Each wheel drive of a robot vacuum slides in from the side. This part closes its gear case and the opening in the robot's underside. Origin: the axle line at the motor's face; z outward, x along the robot, y up.
- Gear case: open rim at z 20, x ±20.3, y -13.1 to 27.3. Its 2 mm floor has screw holes at (±15.5, -8.2) and (-15.6, 22.6).
- Axle bush: 9 x 5 mm, from z 20.
- Gear pins, 2 mm, end at z 21.3, at (-6.5, 12.9) and (6.5, 14). The gear on the second ends at z 15.8.
- Floor opening: x ±22, z -27 to 25; underside flush at y -15.5.
- Chassis posts: x ±24.5, z 15.5, faces at y -11.9, for 2.2 mm screws from below.
- A fixed fin above y 27.7 ends at z 19.6.
- Wheel: inner face at z 26.5; 34 N upward at z 36.25 on a hard landing.
- Grease inside, hair outside. 120,000 a year.

One moulding serves as floor panel and gear-case lid, which saves a joint that would have to stay flush. It is ABS. The mould parts through the screw ears, and two side cores form their holes.

The panel is 2.25 mm thick at the parting line; draft on both faces thins it to 1.44 mm at its inner end, where its underside lies 0.4 mm higher. The upright plate is 2.5 mm thick. The bush sits in a boss with a 1 mm lip at its outer end, so it cannot walk out toward the wheel. Three columns reach 18 mm through the case to its floor and take the screws from the far side. A short boss on the second pin ends 0.2 mm from that gear.

Both ears lie on one line, 20.75 mm inside the wheel's load, so a landing tips the drive: 34 x 20.75 = 0.71 N m. A 12 mm wide tab on top then closes a 0.4 mm gap and bears on the fin, about 41 mm above the ears' seats, with 17 N. The ears are spared most of the bending.

CAD program (build123d, mm):

```python
"""Wheel carrier. The flush panel in the underside, in one with the lid of the gear case. Its tab bears on a fin of the top shell when the wheel is overloaded."""

import math
from build123d import *

DRAFT, LEAST_DRAFT = 0.7, 0.55
FLOOR = 17  # underside of the chassis over the ground
SMALL_PILOT = 1.7
SMALL_CLEAR = 2.6
SMALL_BOSS = 4.4
WHEEL_R = 32.5
WELL_X = 99
DRIVE_X = 74
PANEL_X = 47.3
PANEL_HALF = 21.7
PANEL_SCREW_X, PANEL_SCREW_SPAN, EAR_D, EAR_T = 89.5, 24.5, 8, 3.6
CASE_HALF, CASE_LOW, CASE_HIGH, CASE_DEEP = 20.3, -13.1, 27.3, 20
CARRIER_T, CARRIER_TAB = 2.5, (12, 2.6)
WHEEL_PIN, WHEEL_PIN_ANGLE, WHEEL_PIN_Z = (-6.5, 12.9), 5, 1.3  # the first pin, and the way to the second
WHEEL_CASE_SCREWS = [(-15.5, -8.2), (15.5, -8.2), (-15.6, 22.6)]
WHEEL_BUSH = (5, 9, 5)
MODULE, PINION_TEETH, GEAR_TEETH = 0.5, 12, 40
CENTRES = MODULE * (PINION_TEETH + GEAR_TEETH) / 2 + 0.05
GEAR_LONG = 7.8
STAGE_Z = [4, 8, 12, 16]
GEAR_WALL, END_PLAY = 2, 0.2
PIN_D, PIN_LONG = 2, 20


def polar(r, angle, about=(0, 0)):
    return about[0] + r * math.cos(math.radians(angle)), about[1] + r * math.sin(math.radians(angle))


def both(*points):
    """Points on the left side, each followed by its mirror image."""
    return [(side * x, y) for x, y in points for side in (1, -1)]


WHEEL_PINS = [WHEEL_PIN, polar(CENTRES, WHEEL_PIN_ANGLE, WHEEL_PIN)]
ORIGIN = [(0, 0)]
CUT = Mode.SUBTRACT


def rectangle(x0, x1, y0, y1, r=0.0, places=ORIGIN):
    with BuildSketch() as shape:
        with Locations(*places), Locations(((x0 + x1) / 2, (y0 + y1) / 2)):
            RectangleRounded(x1 - x0, y1 - y0, r) if r > 0 else Rectangle(x1 - x0, y1 - y0)
    return shape.sketch


def disc(d, places=ORIGIN, bore=0.0):
    with BuildSketch() as shape:
        with Locations(*places):
            Circle(d / 2)
            if bore:
                Circle(bore / 2, mode=CUT)
    return shape.sketch


def prism(sketch, z0, z1, draft=0.0, at=None):
    """The sketch drawn from z0 to z1, narrowing that way by the draft; it has its own size at height `at`, or at z0."""
    solids = [Solid.extrude(Pos(Z=z0) * face, (0, 0, z1 - z0)) for face in sketch.faces()]
    if draft:
        neutral = Plane((0, 0, z0 if at is None else at), z_dir=(0, 0, z1 - z0))
        solids = [s.draft([f for f in s.faces() if f.bounding_box().size.Z > 0.01], neutral, draft) for s in solids]
    return solids


def pad(sketch, z0, z1, draft=0.0, at=None, mode=Mode.ADD, frames=(Location(),)):
    add([frame * solid for solid in prism(sketch, z0, z1, draft, at) for frame in frames], mode=mode)


def pocket(sketch, z0, z1, draft=0.0, at=None, frames=(Location(),)):
    pad(sketch, z0, z1, draft, at, CUT, frames)


def boss(places, d, z0, z1, draft=DRAFT):
    """Round posts that rise from z0 and are d across at their ends, z1."""
    pad(disc(d, places), z0, z1, draft, at=z1)


def hole(places, d, z0, z1, draft=0.0):
    """Holes that are d across at their mouths, z0."""
    pocket(disc(d, places), z0, z1, draft)


def lead_in(places, d, z0, z1):
    """A chamfer from the mouth z0 of holes d across, down to z1."""
    pocket(disc(d, places), z0, z1, 30, at=z1)


def seat(places, d, z0, z1, tight=0.09):
    """Holes for pressed bushes and shafts d across: a chamfer at the mouth z0, a taper, and a straight grip that ends at z1."""
    way, bore = math.copysign(1, z1 - z0), d - tight
    grip = z1 - way * min(2.9, abs(z1 - z0) - 0.4)
    hole(places, bore, grip, z1)
    pocket(disc(bore, places), z0, grip, 1, at=grip)
    lead_in(places, bore, z0, z0 + way * 0.4)


def wheel_case_outline(grow=0.0):
    return rectangle(-CASE_HALF - grow, CASE_HALF + grow, CASE_LOW - grow, CASE_HIGH + grow, 4 + grow)


CARRIER_SPLIT = PANEL_SCREW_X - DRIVE_X
CARRIER_LIP = CASE_DEEP + WHEEL_BUSH[2] + 1


def carrier_outline():
    (width, high), top = CARRIER_TAB, CASE_HIGH
    return wheel_case_outline() + rectangle(-CASE_HALF, CASE_HALF, CASE_LOW - 1, 0) + rectangle(-width / 2, width / 2, top - 1, top + high)


under, face = FLOOR - WHEEL_R, CASE_DEEP + CARRIER_T
upward = [Plane((0, under, 0), (1, 0, 0), (0, 1, 0)).location]
ears = both((PANEL_SCREW_SPAN, -CARRIER_SPLIT))
panel = rectangle(-PANEL_HALF, PANEL_HALF, under, CASE_LOW - 0.15)
with BuildPart() as carrier:
    pad(panel, CARRIER_SPLIT, PANEL_X - DRIVE_X, LEAST_DRAFT)
    fillet(carrier.faces().sort_by(Axis.Z)[0].edges().sort_by(SortBy.LENGTH)[:2], 2.7)
    pad(panel, CARRIER_SPLIT, WELL_X - DRIVE_X, LEAST_DRAFT)
    pad(carrier_outline(), CASE_DEEP, face)
    pad(disc(EAR_D, ears), 0, EAR_T, frames=upward)
    for far in (-EAR_D, EAR_D):
        pocket(rectangle(-4.5, 4.5, under + EAR_T, under + EAR_T + 1, places=both((PANEL_SCREW_SPAN, 0))), CARRIER_SPLIT, CARRIER_SPLIT + far / 2, -DRAFT)
    pocket(disc(5, ears), -1, EAR_T - 1.6, 1, frames=upward)
    pocket(disc(SMALL_CLEAR, ears), 0, EAR_T, frames=upward)
    boss(ORIGIN, WHEEL_BUSH[1] + 3.4, face, CARRIER_LIP, 1)
    seat(ORIGIN, WHEEL_BUSH[1], CASE_DEEP, CASE_DEEP + WHEEL_BUSH[2])
    hole(ORIGIN, WHEEL_BUSH[0] + 0.8, CASE_DEEP, CARRIER_LIP)
    boss([WHEEL_PINS[1]], SMALL_BOSS - 0.2, CASE_DEEP, STAGE_Z[1] + GEAR_LONG + END_PLAY)
    pin_end = WHEEL_PIN_Z + PIN_LONG + 0.2
    pocket(disc(PIN_D + 0.06, WHEEL_PINS), STAGE_Z[2], pin_end, DRAFT, at=pin_end)
    boss(WHEEL_CASE_SCREWS, SMALL_BOSS - 0.1, CASE_DEEP, GEAR_WALL, DRAFT)
    hole(WHEEL_CASE_SCREWS, SMALL_PILOT, GEAR_WALL, GEAR_WALL + 7, DRAFT)

result = carrier.part
```
